- Mounts a vertical reducer and servo on the deck of a welding head, and lets the belt be tensioned.
- Datum: the reducer's axis and the deck's top face.
- Reducer, above: 60 mm flange, 40 mm pilot 3 mm high, four M5 threads 11 mm deep on a 52 mm circle at 45°. Its shaft points down.
- Deck, below: a 72 mm clearance hole on the axis and four M6 threads at x = ±44, y = ±22.
- The belt runs along y. The axis must shift at least 3 mm each way, and then stay put.
- Belt pull: up to 1 kN, about 30 mm below the deck's top face.
- Indoors, inside a closed head.
- 20 a year.

Tensioning needs a sliding joint, and the simplest one is a flat plate with slots, clamped to the deck.

- Laser-cut 6061-T6, 112 × 76 × 8 mm, with drilled reducer holes. There are no bends or pockets.
- Four slots, 6.6 × 13 mm, run along the belt. An M6 screw can move 3.5 mm each way in them.
- Friction holds the setting: 1,000 N / 4 / 0.15 asks 1.7 kN of clamp force from each M6 screw, which is modest for that size.
- A 40.3 mm hole receives the reducer's 40 mm pilot.
- The reducer's screws enter from below. With 8.5 mm heads on a 52 mm circle they reach 30.3 mm from the axis, so they clear the deck's 36 mm radius even when shifted 3.5 mm.
- With 8 mm of plate, an M5 × 16 screw has 8 mm left for the reducer's thread.

CAD program (CadQuery, mm):

```python
"""Motor plate. Its slots tension the belt."""

import cadquery as cq
from math import cos, radians, sin

CLEARANCE = {3: 3.4, 4: 4.5, 5: 5.5, 6: 6.6, 8: 9, 10: 11, 12: 13.5}


def corners(a, b, centre=(0, 0)):
    """The four corners of an a x b rectangle."""
    return [(centre[0] + i * a / 2, centre[1] + j * b / 2) for j in (-1, 1) for i in (-1, 1)]


def bolt_circle(d, start=45, count=4):
    return [(d / 2 * cos(radians(start + k * 360 / count)), d / 2 * sin(radians(start + k * 360 / count))) for k in range(count)]


MOTOR_PLATE_T, MOTOR_PLATE_BOLTS, REDUCER_BOLTS = 8, corners(88, 44), bolt_circle(52)

result = (
    cq.Workplane("XY")
    .box(112, 76, MOTOR_PLATE_T, centered=(True, True, False))
    .edges("|Z")
    .fillet(6)
    .faces(">Z")
    .workplane(origin=(0, 0, 0))
    .hole(40.3)
    .pushPoints(REDUCER_BOLTS)
    .hole(CLEARANCE[5])
    .pushPoints(MOTOR_PLATE_BOLTS)
    .slot2D(13, CLEARANCE[6], 90)
    .cutThruAll()
)
```
